Toothed rim of a 100:1 worm wheel, running in synthetic gear oil. Radii are from the wheel's axis, widths from its mid-plane.

- Worm: axis at 75 mm, crossing at right angles; one right-hand thread, lead 3.927, pitch diameter 25, tip 27.5, flanks 20° in axial section, hardened steel.
- Backlash 0.10 mm at the pitch circle.
- Iron hub: disc 96 mm across and 22 wide, with twelve round lugs 11 mm in diameter and 10 wide, centred at 47 mm radius. The rim must lock to them.
- Case: a round room of 131 mm.
- Torque 185 N m either way; 2,960 N at the teeth, sliding at 1.8 m/s.
- Quantity: 20,000 a year.

Steel sliding at 1.8 m/s under nearly 3 kN calls for tin bronze, here CuSn12. It is poured round the hub's lugs in a sand mould ringed with chills, because a fine grain lets the flanks carry more. The lugs end at 52.5 mm radius and the tooth roots lie at 60.85, so 8.3 mm of sound metal remains between them.

Straight teeth would touch the worm only near the middle. I turn a throat of 11.25 mm radius into the 129 mm rim and shape each flank to follow the thread, so that contact runs along lines. The worm's tip cylinder meets the rim over 17.3 mm, so the teeth are cut 18 long in a 22 mm rim.

The roots are round and lie 0.4 mm below the worm's tip. The teeth can be milled on five axes, but this quantity needs a hobber with radial feed, since a straight pass would cut the wrap away.

The model, in FreeCAD:

```python
"""Wheel rim. A throated wheel: its teeth wrap the worm and touch it along lines."""

import math
import FreeCAD as App
import Part
from FreeCAD import Vector

CENTRES = 75
MODULE, TEETH, PRESSURE, BACKLASH, TIP_ROOM = 1.25, 100, 20, 0.1, 0.4  # in the worm's axial section (DIN 3975, form ZA)
LEAD, WHEEL_R = round(math.pi * MODULE, 3), MODULE * TEETH / 2
WORM_R = CENTRES - WHEEL_R
WORM_TIP = WORM_R + MODULE
RIM_R = 64.5
RIM_W = 22
RIM_BEVEL = 2.5
TOOTH_L = 18
DISC_R = 48
LUGS, LUG_W, LUG_R = 12, 10, 5.5
ORIGIN, AXIS = Vector(0, 0, 0), Vector(0, 0, 1)


def hub_disc(width):
    """The hub's disc as cast, with the lugs that lock the bronze against turning and sliding."""
    disc = Part.makeCone(DISC_R, DISC_R - width / 40, width / 2)
    lug = Part.makeCone(LUG_R, LUG_R - 0.5, LUG_W / 2, Vector(1 - DISC_R, 0, 0))  # its seam faces the axis, inside the disc
    upper = disc.fuse([lug.rotated(ORIGIN, AXIS, (k + 0.5) * 360 / LUGS) for k in range(LUGS)])
    return upper.fuse(upper.mirror(ORIGIN, AXIS))


def wheel_flank(z, rise, side):
    """The point of a tooth that the worm touches, in the section z off the middle, rise inside the worm's tip."""
    slope, pitch = math.tan(math.radians(PRESSURE)), LEAD / math.tau
    below = math.sqrt(WORM_TIP**2 - z**2) - rise  # under the worm's axis
    r = math.hypot(below, z)
    thread = side * (LEAD / 4 + BACKLASH / 2 - (r - WORM_R) * slope) + pitch * math.atan2(z, below)
    contact = (below - WORM_R) / (side * slope * below / r + pitch * z / r**2)  # here its normal meets the pitch line
    turn = App.Rotation(AXIS, math.degrees((thread - contact) / WHEEL_R))
    return turn.multVec(Vector(CENTRES - below, contact, 0))


half = RIM_W / 2
sections = []
for k in range(-5, 6):
    z = k / 10 * TOOTH_L
    depth = 2.4 * MODULE * (1 - (z / half) ** 2)
    left, right = ([wheel_flank(z, rise, side) for rise in (-TIP_ROOM / 4, depth / 2, depth)] for side in (-1, 1))
    root = (left[0] + right[0]).normalize() * (CENTRES - math.sqrt((WORM_TIP + TIP_ROOM) ** 2 - z**2))
    section = Part.Wire([
        Part.Arc(*left).toShape(),
        Part.LineSegment(left[-1], right[-1]).toShape(),
        Part.Arc(*right[::-1]).toShape(),
        Part.Arc(right[0], root, left[0]).toShape(),
    ])
    sections.append(section.translated(Vector(0, 0, z)))
gap = Part.makeLoft(sections, True, False, False, 8)

rim = Part.makeCylinder(RIM_R, RIM_W, Vector(0, 0, -half))
rim = rim.makeChamfer(RIM_BEVEL, [e for e in rim.Edges if isinstance(e.Curve, Part.Circle)])
rim = rim.cut(Part.makeTorus(CENTRES, WORM_R - MODULE))
rim = rim.rotated(ORIGIN, AXIS, 180 / TEETH)  # the seam falls in a gap, not on a tooth
rim = rim.cut(hub_disc(RIM_W))
rim = rim.cut([gap.rotated(ORIGIN, AXIS, (k + 0.5) * 360 / TEETH) for k in range(TEETH)])

result = rim
Part.show(result)
```
